Inside the hollow upright of a tilting arm, a stack of counterweights needs a floor.

- The upright is 221 × 504 mm inside, with steel walls on all four sides; the last one closes the box after the shelf is in, which leaves three to weld to.
- The stack is 80 mm high and weighs 55 kg. It is held by two M16 × 100 screws from above, 130 mm either side of the middle.
- The arm turns right over, so the stack also hangs from its screws.
- Before the weights go in, the arm is lifted here by two M16 eye bolts in the same places, with about 4 kN in all.
- Nobody can reach underneath once the arm is closed.

Quantity: 100 a year.

With no access from below there can be no nuts, so the shelf itself has to hold the threads. That sets the thickness. The screws have 100 − 80 = 20 mm left below the stack, and I make the plate 20 mm thick to use all of it: 1.25 diameters of M16 in S235. The same threads take the eye bolts at about 2 kN each.

Against those threads the weight is nothing: 55 kg is 540 N, on a plate that spans 221 mm.

The plate fills the upright, 221 × 504, and is welded to three of the walls around it, so it also stiffens the box near its open top. It is laser-cut with the two holes in it and then tapped. It is the same both ways up and either way round, so it can't be fitted wrongly.

CAD program (build123d, mm):

```python
"""Weight shelf."""

from build123d import *

def grid(xs, ys):
    return [(x, y) for x in xs for y in ys]


SIDE_T = 8
ARM_BACK = 537
ARM_INNER = 782
ARM_W = 544
ARM_T = 12
ARM_LIP = 12
ARM_INSIDE_W = ARM_W - 2 * (ARM_LIP + SIDE_T)
UPRIGHT_INSIDE = ARM_INNER - ARM_BACK - 2 * ARM_T
WEIGHT_T = 20
WEIGHT_BOLT_Y = 130


def holes(spots, d):
    """Round holes in a plate's sketch."""
    with Locations(*spots):
        Circle(d / 2, mode=Mode.SUBTRACT)


WEIGHT_BOLTS = grid((0,), (-WEIGHT_BOLT_Y, WEIGHT_BOLT_Y))

with BuildPart() as shelf:
    with BuildSketch():
        Rectangle(UPRIGHT_INSIDE, ARM_INSIDE_W)
        holes(WEIGHT_BOLTS, 16)
    extrude(amount=WEIGHT_T)

result = shelf.part
```
